A petrol engine's silencer blows out sideways through a short tail pipe. This part joins that pipe to the silencer.

- Silencer outlet: a flat face with a 25 mm bore and two M6 threads, 12 mm deep, 25 mm either side of the bore's centre.
- A 1 mm gasket lies between, and must be pressed evenly.
- Tail pipe: stainless, 28 mm outside, 1.5 mm wall, 160 mm long, carried by this part alone.
- Screws: M6 × 16 socket heads on wedge-locking washers, 10.8 mm across and 2.2 mm thick.
- It runs hot, gets rained on, and shakes with the engine.
- 150 a year.

Heat and rain would burn off paint and rust plain steel, so the flange is 304, like the pipe welded to it. It is a flat laser-cut plate, passivated afterwards.

At 6 mm it is stiff enough to press the gasket between only two screws. The screws still reach 16 - 2.2 - 6 - 1 = 6.8 mm into the silencer, a little over one diameter.

The outline is 68 × 38 mm with 12 mm corners. The centre hole is 25 mm, the same as the pipe's inside, so the gas meets no step. The pipe stands on the outer face. From its wall to the edge of each washer there are 25 - 14 - 5.4 = 5.6 mm, which leaves room for the weld. The screw holes are 6.6 mm.

The part in CadQuery (millimetres):

```python
"""Exhaust flange."""

import cadquery as cq

CLEAR = {3: 3.4, 4: 4.5, 5: 5.5, 6: 6.6, 8: 9, 10: 11, 12: 13, 16: 17}
EXHAUST_D = 28
EXHAUST_WALL = 1.5
EXHAUST_T = 6
EXHAUST_SCREWS = 50

t = EXHAUST_T

result = (
    cq.Workplane("XY")
    .rect(68, 38)
    .extrude(t)
    .edges("|Z")
    .fillet(12)
    .cut(cq.Workplane("XY").circle((EXHAUST_D - 2 * EXHAUST_WALL) / 2).extrude(t))
    .cut(
        cq.Workplane("XY")
        .pushPoints([(-EXHAUST_SCREWS / 2, 0), (EXHAUST_SCREWS / 2, 0)])
        .circle(CLEAR[6] / 2)
        .extrude(t)
    )
)
```
